This bracket bolts a 4U server to the front posts of a 19-inch rack and carries one of its handles. Datum: the case's side face, the plane of its front panel, and mid-height; the case is 176 high.

The rack follows EIA-310. The overall width puts the outer edge 26.3 from the side face. The post screws sit 17.55 out and 50.8 above and below the middle.

The handle stands on the front. Its feet are 17 wide and 9 high, 13.5 out, 68 above and below the middle, and are held by M4 screws from behind. Its grip, also 17 wide, runs straight up between them, 38.5 clear of the bracket's front. A user pulls it straight forward with up to 250 N to draw the server out. Rails or a shelf carry the weight.

Tapped M4 holes in the case's side are 27 behind the front, at mid-height and 55 above and below. Slide rails may run close past the side, so no heads may stand out.

It is seen from the front and should be black. Both sides of the case need one: 6,000 a year.

The handle pulls 11.5 mm outside the bracket's side leg, so the bend sees 250 x 11.5 = 2,900 Nmm. Over the full height in 2 mm steel that is 25 MPa. If only 60 mm of the height worked, it would still be 72 MPa. Steel DC01 takes that, and I keep 2 mm.

The ear is an L with a 35 mm leg along the case and a wing out to the rack's width. Every hole is symmetrical about mid-height, so the same piece, turned over, serves the other side. One progressive die then makes all 6,000.

Slots of 10 x 7 mm for the post screws allow for posts that stand a little wide or narrow. The handle's grip runs in front of them and reaches 4.5 mm further out than their centres, so a straight screwdriver can't get at the post screws. These must have socket heads, turned with a ball-ended hex key that leans about 11 degrees outward past the grip. The M4 holes are countersunk: on the leg so that nothing stands out toward the rails, and on the wing's back so that it lies flat on the post.

The free corners have a radius of 4 mm, since hands pass them. The black powder coat is masked at the countersinks, so the screws earth the ear.

The part in OpenSCAD (millimetres):

```openscad
/*
Ear. The right ear, seen from the front; turned over, it is the left one.

x = 0 is the middle of the case, whose side face lies at x = 215;
y = 0 is the plane of its front panel, with +y to the rear; z = 0 is its underside.
*/

$fn = 96;

W = 430;
H = 176;
TE = 2.0;
WALL = W / 2;
// EIA-310, 4U
EAR_SPAN = 482.6;
EAR_DEPTH = 35;
EAR_R = 4;
RACK_HOLES = [465.1, 101.6];
RACK_SLOT = [10, 7];
HANDLE_X = 228.5;
HANDLE_SPAN = 136;
FLAT_HEADS = [[2, 4], [3, 5.4], [3.2, 5.4], [3.5, 5.8], [4, 7.6], [5, 6.8]];  // low countersunk heads, 120 degrees
SCREW = 4;
SCREW_HOLE = SCREW + 0.3;
eps = 0.01;

// Points of an arc about c, from angle a0 to a1
function arc(c, r, a0, a1, n = $fn / 4) =
    [for (i = [0:n]) let (a = a0 + (a1 - a0) * i / n) c + r * [cos(a), sin(a)]];

// Bent sheet, its inner radius equal to its thickness
module sheet() {
    bend = [WALL + 2 * TE, 2 * TE];
    linear_extrude(H)
        polygon(concat(
            [[WALL, EAR_DEPTH]],
            arc(bend, 2 * TE, 180, 270),
            [[EAR_SPAN / 2, 0], [EAR_SPAN / 2, TE]],
            arc(bend, TE, 270, 180),
            [[WALL + TE, EAR_DEPTH]]
        ));
}

// Outline of a leg of the sheet, rounded at its free end
module leg(length) {
    hull() {
        translate([-eps, 0])
            square([eps, H]);
        for (y = [EAR_R, H - EAR_R])
            translate([length - EAR_R, y])
                circle(EAR_R);
    }
}

// Countersunk hole, down from z = 0
module csk_hole(d, head, angle) {
    slope = tan(angle / 2);
    depth = head / 2 / slope;
    translate([0, 0, -TE - eps])
        cylinder(d = d, h = TE + 2 * eps);
    translate([0, 0, -depth])
        cylinder(r1 = 0, r2 = head / 2 + eps * slope, h = depth + eps);
}

module ear() {
    difference() {
        intersection() {
            sheet();
            translate([0, EAR_DEPTH + eps, 0])
                rotate([90, 0, 0])
                    linear_extrude(EAR_DEPTH + 2 * eps)
                        leg(EAR_SPAN / 2);
            rotate([90, 0, 90])
                linear_extrude(EAR_SPAN / 2 + eps)
                    leg(EAR_DEPTH);
        }

        // Rack slots
        for (z = [-1, 1] * RACK_HOLES[1] / 2)
            translate([RACK_HOLES[0] / 2, -eps, H / 2 + z])
                rotate([-90, 0, 0])
                    linear_extrude(TE + 2 * eps)
                        hull()
                            for (x = [-1, 1] * (RACK_SLOT[0] - RACK_SLOT[1]) / 2)
                                translate([x, 0])
                                    circle(d = RACK_SLOT[1]);

        // Ear screws
        for (z = [-55, 0, 55])
            translate([WALL + TE, 27, H / 2 + z])
                rotate([0, 90, 0])
                    csk_hole(SCREW_HOLE, lookup(SCREW, FLAT_HEADS), 120);

        // Handle screws
        for (z = [-1, 1] * HANDLE_SPAN / 2)
            translate([HANDLE_X, TE, H / 2 + z])
                rotate([-90, 0, 0])
                    csk_hole(SCREW_HOLE, lookup(SCREW, FLAT_HEADS), 120);
    }
}

ear();
```
